Plate that joins a robot's cantilever arm to its linear guides. Datum: middle of the four ball carriages, on their top faces (x along the rails, y to the rear, z up; mm).

- Ball carriages at x ±30, y ±20.75, each 42 × 32 with four M3 threads, 20 × 25 apart and 4 deep.
- The arm, 15 thick, stands on top at x −60.5, with M5 threads at y −31.75, −1.75 and 28.25.
- A motor bracket stands on top at x −30.5, with M4 threads at y −24.75 and 7.25.
- A belt clamp meets the front at y −39.75, with two M4 screws at x ±8, z 4.5, that reach 8 in.
- A transport screw M5 passes at x 30, y 0.
- Load: 160 N upward at x 51, y −169, through the arm.
- The motor hangs 23.8 above the datum.
- 300 a year.

All the arm's load enters this plate along one edge and leaves through four ball carriages. It is a flat milled piece of aluminium 6061, 120 × 80 × 9 mm, anodised; everything else bolts to its faces.

The thickness leaves 2.5 mm above and below the M4 threads in the front edge. M3 × 12 screws then reach 3 mm into the ball carriages' threads, which are 4 mm deep.

At the arm's screws the bending moment is 160 × 0.1115 = 17.8 N m. Even if the countersinks are counted as full-depth holes, 46 mm of width remains, and the bending stress is 28 MPa. The load's 169 mm lever in y twists the same section, with about 25 MPa of shear.

Arm and bracket are screwed on from below with countersunk heads. Both bracket screws lie right above ball carriages, so their heads must be flush. On the rails the ball carriages cover these screws, and the beam that bears the rails, 16 mm below the plate, leaves no room for a key at the arm's. So arm and bracket go on before the plate is set on the rails.

The part in CadQuery (millimetres):

```python
"""X carriage, in the whole machine's coordinates, where the brief's datum is (-210, 463.75, 391).

The result's origin is the middle of its underside, at x -8, y 0.25 from that datum.
"""

import cadquery as cq


def about(middle, pitch, count=2):
    return tuple(middle + pitch * (i - (count - 1) / 2) for i in range(count))


PITCH = {4: 0.7}
CLEAR = {3: 3.4, 4: 4.5, 5: 5.5}
MGN15_TOP, MGN15_ALONG, MGN15_ACROSS = 16, 20, 25
BEAM_MIDDLE, BEAM_TOP = (432 + 495.5) / 2, 375
X_RAILS = about(BEAM_MIDDLE, 41.5)
X_BLOCKS = (-240, -180)
LEFT, RIGHT, FRONT, BACK, BOTTOM, TOP = -278, -158, 424, 504, BEAM_TOP + MGN15_TOP, 400
MIDDLE = ((LEFT + RIGHT) / 2, (FRONT + BACK) / 2, (BOTTOM + TOP) / 2)

CARRIAGE_SCREWS = [
    (x, y)
    for block in X_BLOCKS
    for rail in X_RAILS
    for x in about(block, MGN15_ALONG)
    for y in about(rail, MGN15_ACROSS)
]
X_CLAMP_SCREWS = [(x, MIDDLE[2]) for x in about((-225 - 195) / 2, 16)]
X_CLAMP_GRIP = 12
ARM_SCREWS = [((LEFT - 263) / 2, y) for y in about(462, 30, 3)]
BRACKET_SCREWS = [((-245 - 236) / 2, y) for y in about((428 + 482) / 2, 32)]
X_TRANSPORT = [(X_BLOCKS[1], BEAM_MIDDLE)]

above = cq.Workplane("XY", origin=(0, 0, TOP))
below = cq.Workplane("YX", origin=(0, 0, BOTTOM))  # local x is Y, local y is X
front = cq.Workplane("XZ", origin=(0, FRONT, 0))

carriage = cq.Workplane("XY").box(RIGHT - LEFT, BACK - FRONT, TOP - BOTTOM).translate(MIDDLE)

# Clearance holes, with their countersinks
carriage = carriage.copyWorkplane(above).pushPoints(CARRIAGE_SCREWS).hole(CLEAR[3])
for points, d in ((ARM_SCREWS, 5), (BRACKET_SCREWS, 4)):
    carriage = (
        carriage.copyWorkplane(below)
        .pushPoints([(y, x) for x, y in points])
        .cskHole(CLEAR[d], 2 * 1.12 * d, 90)
    )
carriage = carriage.copyWorkplane(above).pushPoints(X_TRANSPORT).hole(CLEAR[5])

# Threads go 1.5 pitches past the screws' tips and their core holes as far again
reach = 20 - X_CLAMP_GRIP
carriage = (
    carriage.copyWorkplane(front)
    .pushPoints(X_CLAMP_SCREWS)
    .hole(4, reach + 1.5 * PITCH[4])
    .copyWorkplane(front)
    .pushPoints(X_CLAMP_SCREWS)
    .hole(4 - PITCH[4], reach + 3 * PITCH[4])
)

# The piece's origin is the middle of its underside
result = carriage.translate((-MIDDLE[0], -MIDDLE[1], -BOTTOM))
```
